The swivel of a leash carabiner hangs on one pin, which carries the whole pull: 3.9 kN without breaking. Distances are in mm, downward from the floor of the frame's recess, where the pin's head sits. The recess has flat walls 3.4 and 3.9 from the axis, and the pin must not turn in it. The frame's hole is 5.2, down to 6.1. Below it the strap eye turns on the pin, also bored 5.2, and then comes a loose washer whose underside is at 12.8. A retaining ring 1.4 thick, closed round the pin from the side, must hold up the washer there. Webbing passes below, so nothing may reach beyond 17. Wet, with the eye turning all day; 100,000 a year.

I take stainless 304: it resists rust, and it is less prone to gall in the aluminium eye than an aluminium pin. The pin is cold headed, its flats are trimmed, and the groove is turned so that its ledge is square.

The shank is 5 mm, 0.1 mm clear all round. The groove for the ring is 3.6 mm at its root and 1.5 mm wide, from 12.7 to 14.2 mm. The root is the weakest section: 3,900 / 10.18 = 383 MPa, below the steel's strength of over 500. Below the groove 1.3 mm of tail remains, which sees 3,900 / (π × 3.6 × 1.3) = 265 MPa in shear. The pin ends at 15.5 mm, clear of the webbing.

The head is 8 mm across with two flats 6 mm apart. Its corners are 4 mm from the axis, so they meet the nearer wall after about 10° and the pin can't spin. The top is slightly domed.

The model, in FreeCAD:

```python
"""Swivel pin."""

import math

import FreeCAD as App
import Part
from FreeCAD import Vector

BOSS_H = 6.1
EYE_SEAT = 15.8
EYE_TOP = 20.9
END_PLAY = 0.6
PIN_D, PIN_TAIL, PIN_EDGE = 5, 1.3, 0.2
HEAD_D, HEAD_FLATS, HEAD_H, HEAD_DOME, HEAD_BEVEL = 8, 6, 2.4, 0.4, 0.7
WASHER_T = 1
COLLAR_T = 1.4
FRAME_Z, COLLAR_Z = EYE_TOP + END_PLAY, EYE_SEAT - WASHER_T - COLLAR_T
GROOVE_D, GROOVE_W, GROOVE_Z = 3.6, COLLAR_T + 0.1, COLLAR_Z - FRAME_Z - BOSS_H


def pin_profile():
    """The pin as headed, from the middle of its tail to the middle of its head; z = 0 is the seat."""
    r, head, tail = PIN_D / 2, HEAD_D / 2, GROOVE_Z - PIN_TAIL
    top = HEAD_H + HEAD_DOME
    dome_r = (head**2 + HEAD_DOME**2) / (2 * HEAD_DOME)
    dome_mid = Vector(head / 2, 0, top - dome_r + math.sqrt(dome_r**2 - (head / 2) ** 2))
    points = [
        Vector(0, 0, top),
        Vector(0, 0, tail),
        Vector(r, 0, tail),
        Vector(r, 0, 0),
        Vector(head - HEAD_BEVEL, 0, 0),
        Vector(head, 0, HEAD_BEVEL),
        Vector(head, 0, HEAD_H),
    ]
    dome = Part.Arc(points[-1], dome_mid, points[0]).toShape()
    return Part.Face(Part.Wire(Part.makePolygon(points).Edges + [dome]))


# every edge but the rim of the dome is rounded
pin = pin_profile().revolve(Vector(0, 0, 0), Vector(0, 0, 1), 360)
rims = [
    e for e in pin.Edges
    if len(e.Vertexes) == 1 and e.Vertexes[0].Point.z < HEAD_H / 2
]
pin = pin.makeFillet(PIN_EDGE, rims)

groove = Part.makeCylinder(PIN_D, GROOVE_W, Vector(0, 0, GROOVE_Z)).cut(
    Part.makeCylinder(GROOVE_D / 2, GROOVE_W, Vector(0, 0, GROOVE_Z))
)

# flats, which key it in the recess
flats = [
    Part.makeBox(HEAD_D, HEAD_D, HEAD_D, Vector(x, -HEAD_D / 2, -HEAD_D / 2))
    for x in (-HEAD_FLATS / 2 - HEAD_D, HEAD_FLATS / 2)
]

result = pin.cut(groove).cut(flats[0]).cut(flats[1])
Part.show(result)
```
